This is the side of a plush puppy's right front leg that faces the other leg. It covers a hard leg shell, which will be shaped to it.

Datum: y rearward, z up from the floor, d from the leg's seam toward the puppy's middle (mm).

- Sewn to the outer panel at d = 0. Front and rear edges there: -40 and -6 at z 1.6; -53 and 2 at 7; -58 and 4 at 17; -54 and 3.5 at 28; -43 and 3.5 at 37; -31 and 4 at 44; -27 and 7 at 56; -22 and 5 at 65; closed at z 73.
- A felt sole, 34 long, 26 wide and 1 thick, stands on the floor and is sewn under both panels, centred at y -23, d 1.5.
- A shoulder joint, at most 13.3 across, passes through at (-7, 58), along d.
- The body's fur lies at d 14 beside the shoulder.
- The other leg mirrors this one about d = 42; the paws swing 30° in turn and must not rub.
- Big, soft paws are wanted.
- 500,000 a year.

Two limits pull on the depth. The paw should look big, yet it has to pass its twin. I let it swell to 32 mm at 17 mm above the floor, which leaves 10 mm to the middle and so 20 mm between the paws.

Above the paw the leg has to slip past the body. The depth falls to 16 mm at z 44 and to 13 mm at z 56, so beside the shoulder the fur just clears the body's; lower down the two piles press together.

It is short plush, 3 mm with its pile, cut and sewn and drawn over the shell. The panel ends in a flat rim at the seam, where the outer panel meets it and the pile hides the stitches.

One 14 mm hole lets the shoulder joint through with about 0.4 mm all round. The cloth therefore stays with the leg and is not dragged by the joint.

The model, in CadQuery:

```python
"""Right leg inner skin. X here is the brief's y, Y its z (up) and Z its d."""

import math
import cadquery as cq


def polar(centre, radius, angle):
    return (centre[0] + radius * math.cos(math.radians(angle)), centre[1] + radius * math.sin(math.radians(angle)))


LEG_FORM = (  # the left front leg, from sole to shoulder
    (0.8, -23, -23, 0, 0, 2.2),
    (1.6, -40, -6, -15, 11, 2.2),
    (7, -53, 2, -27, 20, 2.2),
    (17, -58, 4, -32, 24, 2.3),
    (28, -54, 3.5, -30, 22, 2.3),
    (37, -43, 3.5, -24, 19, 2.3),
    (44, -31, 4, -16, 18, 2.3),
    (56, -27, 7, -13, 20, 2.2),
    (65, -22, 5, -11, 16, 2.1),
    (73, -8, -8, 0, 0, 2),
)
PLUSH = 3  # short white plush with its pile, drawn smooth
SHAFT_HOLE = 14
SHELL_DRAFT = 1.5
DEEP = 70  # further from a parting plane than any shell reaches
SHOULDER = (-7, 58)


def course(rows):
    """Steps between the rows, and slopes that never overshoot them and round off both tips."""
    pairs = list(zip(rows, rows[1:]))
    steps = [math.hypot(b[0] - a[0], max(abs(v - u) for u, v in zip(a[1:5], b[1:5]))) for a, b in pairs]
    rates = [[(v - u) / step for u, v in zip(a, b)] for (a, b), step in zip(pairs, steps)]
    between = [[2 * p * q / (p + q) if p * q > 0 else 0 for p, q in zip(a, b)] for a, b in zip(rates, rates[1:])]
    first, last = ([0, *(1.15 * v for v in rate[1:])] for rate in (rates[0], rates[-1]))
    return steps, [first, *between, last]


rows = LEG_FORM
steps, slopes = course(rows)
side = -1


def row_at(share):
    """The row at that share of the way from tip to tip."""
    run, k = share * sum(steps), 0
    while k < len(steps) - 1 and run > steps[k]:
        run, k = run - steps[k], k + 1
    t, step = run / steps[k], steps[k]
    return [
        (1 + 2 * t) * (1 - t) ** 2 * a + t * (1 - t) ** 2 * step * p + t * t * (3 - 2 * t) * b + t * t * (t - 1) * step * q
        for a, b, p, q in zip(rows[k], rows[k + 1], slopes[k], slopes[k + 1])
    ]


def on_form(share, turn, side):
    """A point of a form; turn runs from 0 to 180 over one side of the parting plane, from which it leans in."""
    along, low, high, below, above, power = row_at(share)
    across, up = polar((0, 0), 1, turn)
    full = (abs(across) ** power + abs(up) ** power) ** (-1 / power)
    depth = full * up * (above if side > 0 else below)
    lean = math.tan(math.radians(SHELL_DRAFT)) * depth * side
    along, width = along + lean * (1 - 2 * share) ** 3, (low + high) / 2 + full * across * ((high - low) / 2 - lean)
    return cq.Vector(width, along, depth)


def outward(share, turn, side):
    here = on_form(share, turn, side)
    way = (on_form(share + 0.001, turn, side) - here).cross(on_form(share, turn + 0.1, side) - here)
    return way.normalized() * side


def section(share, inset, tip):
    """Half a section, moved in by inset and closed along the parting plane."""
    turns = list(range(0, 181, 10))
    points = [on_form(share, t, side) - outward(share, t, side if t % 180 else 1) * inset for t in turns]
    if tip:
        points = [cq.Vector(p.x, points[0].y, p.z) for p in points]
    rims = [abs(points[0].z), abs(points[-1].z)]
    points = [p + cq.Vector(0, 0, side * rims[t > 90] * (1 - math.sin(math.radians(t)))) for p, t in zip(points, turns)]
    points[0], points[-1] = (cq.Vector(p.x, p.y, 0) for p in (points[0], points[-1]))
    curve = cq.Edge.makeSpline(points, parameters=turns)
    return cq.Wire.assembleEdges([curve, cq.Edge.makeLine(curve.endPoint(), curve.startPoint())])


def body(inset):
    """Half of the form as one smooth solid, inset from the fur's outside."""
    count = 34
    start, sections = 2.5 / sum(steps), []
    for k in range(count):
        even = k / (count - 1)
        share = start + (1 - 2 * start) * (0.3 * even + 0.7 * math.sin(math.pi / 2 * even) ** 2)  # closer toward the tips
        sections.append(section(share, inset, k in (0, count - 1)))
    return cq.Solid.makeLoft(sections)


def half_shell(inset, wall):
    """An even wall on one side of the parting plane, with a flat rim."""
    faces, rims = [], []
    for depth in (inset, inset + wall):
        *curved, flat = sorted(body(depth).Faces(), key=lambda f: -abs(f.Center().z))
        faces, rims = faces + curved, rims + [flat.outerWire()]
    rim = cq.Face.makeFromWires(rims[0], rims[1:])
    return cq.Solid.makeSolid(cq.Shell.makeShell(faces + [rim]))


# the seam lies under the pile
shaft = cq.Workplane("XY").center(*SHOULDER).circle(SHAFT_HOLE / 2).extrude(-DEEP)
panel = cq.Workplane(obj=half_shell(0, PLUSH)).cut(shaft).mirror("XY")

result = panel
```
